Technicians take hold of this handle to unplug an optical cable from a full row of ports. Distances run outward from the centre of the wire bar that it hangs on.

- Bar: Ø1.2 mm steel, straight for 9.4 mm, then bent into two legs whose inner faces are 11.4 mm apart. The legs first run 2.9 mm outward and 0.85 mm down from the bar's centre, then turn steeply down.
- The plug's nose lies 1.4 mm below the bar's centre.
- The handle rises at 12° to the cable's line. The cable's boot ends 21.3 mm out, and fingers need at least 20 mm of handle beyond it.
- A cabinet door shuts 64 mm out.
- Pull: 30 N along the cable, without tearing or coming off the bar.
- Soft enough to be pushed aside by a hand or a cable; 0 to 70 °C.
- 200,000 a year.

The handle must be soft yet stay on a thin bar, so I mould TPU straight over the wire.

The root is 2.4 mm thick. That leaves 0.6 mm of TPU round the bar and 0.2 mm over the nose. The width of 11.4 mm fills the space between the legs. At 48.6 mm long and 12° the tip is 47.5 mm out, 26 mm past the boot and well inside the door.

Beyond the root the tab thins to 1.2 mm so that it bends. A slot of 22 x 7.8 mm leaves two bands of 1.8 x 1.2 mm. These are the weakest section: 30 N over about 4.2 mm² is 7 MPa, well below what TPU bears, though the stretch should be tested.

The end thickens to a 2.0 mm pad. Its 0.4 mm step on each face stops thumb and finger from slipping off. Edges are rounded to 0.3 mm, and a shallow field is sunk near the root.

The part in FreeCAD (millimetres):

```python
"""Pull tab, drawn flat: X runs along the tab from the bar's centre, not along the cable."""

import math

import FreeCAD as App
import Part
from FreeCAD import Vector

WIRE_D, WIRE_R = 1.2, 1.6
BAIL_HALF, BAR_X, BAR_Z = 6.3, 6.0, 10.05
KNEE_X, KNEE_Z = 8.9, 9.2  # where the wire's legs turn down; like BAR_X and BAR_Z, from the plug's stop face and underside
TAB_L, TAB_W, TAB_EDGE, TAB_RISE = 48.6, 11.4, 0.3, 12
TAB_STEPS = [(0, 2.4), (14.7, 2.4), (16.4, 1.2), (39.7, 1.2), (40.7, 2.0), (TAB_L + 1, 2.0)]
TAB_SLOT_X, TAB_SLOT, TAB_FIELD_X, TAB_FIELD = 28.3, (22.0, 7.8), 9.6, (6.6, 8.6)


def make_bail():
    """The bail's bar and arms, with the bar on the tab's Y axis."""
    arm = math.hypot(KNEE_X - BAR_X, BAR_Z - KNEE_Z)
    fall = TAB_RISE + math.degrees(math.atan2(BAR_Z - KNEE_Z, KNEE_X - BAR_X))
    straight = BAIL_HALF - WIRE_R
    mid = WIRE_R * math.sqrt(0.5)
    p1 = Vector(arm, -BAIL_HALF, 0)
    p2 = Vector(WIRE_R, -BAIL_HALF, 0)
    p3 = Vector(0, -straight, 0)
    p4 = Vector(0, straight, 0)
    p5 = Vector(WIRE_R, BAIL_HALF, 0)
    p6 = Vector(arm, BAIL_HALF, 0)
    path = Part.Wire([
        Part.LineSegment(p1, p2).toShape(),
        Part.Arc(p2, Vector(WIRE_R - mid, -straight - mid, 0), p3).toShape(),
        Part.LineSegment(p3, p4).toShape(),
        Part.Arc(p4, Vector(WIRE_R - mid, straight + mid, 0), p5).toShape(),
        Part.LineSegment(p5, p6).toShape(),
    ])
    section = Part.Wire([Part.makeCircle(WIRE_D / 2, p1, Vector(-1, 0, 0))])
    bail = path.makePipeShell([section], True, False, 1)
    return bail.rotated(Vector(0, 0, 0), Vector(0, 1, 0), fall)


def make_slot(x, length, width, height):
    """A round-ended bar along X, centred on (x, 0, 0)."""
    r = width / 2
    x1, x2 = x - length / 2 + r, x + length / 2 - r
    z = -height / 2
    a, b = Vector(x1, -r, z), Vector(x2, -r, z)
    c, d = Vector(x2, r, z), Vector(x1, r, z)
    wire = Part.Wire([
        Part.LineSegment(a, b).toShape(),
        Part.Arc(b, Vector(x2 + r, 0, z), c).toShape(),
        Part.LineSegment(c, d).toShape(),
        Part.Arc(d, Vector(x1 - r, 0, z), a).toShape(),
    ])
    return Part.Face(wire).extrude(Vector(0, 0, height))


root = TAB_STEPS[0][1] / 2
outline = make_slot(TAB_L / 2 - TAB_W / 2, TAB_L + TAB_W, TAB_W, 4 * root).cut(
    make_slot(TAB_SLOT_X, TAB_SLOT[0], TAB_SLOT[1], 4 * root)
)

field_l, field_w = TAB_FIELD
field = Part.makeBox(
    field_l, field_w, 0.2, Vector(TAB_FIELD_X - field_l / 2, -field_w / 2, root - 0.2)
)
field = field.makeFillet(1, [e for e in field.Edges if e.BoundBox.ZLength > 0.1])

points = [Vector(x, -TAB_W, -t / 2) for x, t in TAB_STEPS]
points += [Vector(x, -TAB_W, t / 2) for x, t in reversed(TAB_STEPS)]
nose = Part.Arc(points[-1], Vector(-root, -TAB_W, 0), points[0]).toShape()
profile = Part.Wire(Part.makePolygon(points).Edges + [nose])

tab = Part.Face(profile).extrude(Vector(0, 2 * TAB_W, 0))
tab = tab.common(outline).removeSplitter()
# every edge but those along Y or Z
tab = tab.makeFillet(TAB_EDGE, [e for e in tab.Edges if e.BoundBox.XLength > 0.1])
tab = tab.cut(field).cut(make_bail()).removeSplitter()

result = tab
Part.show(result)
```
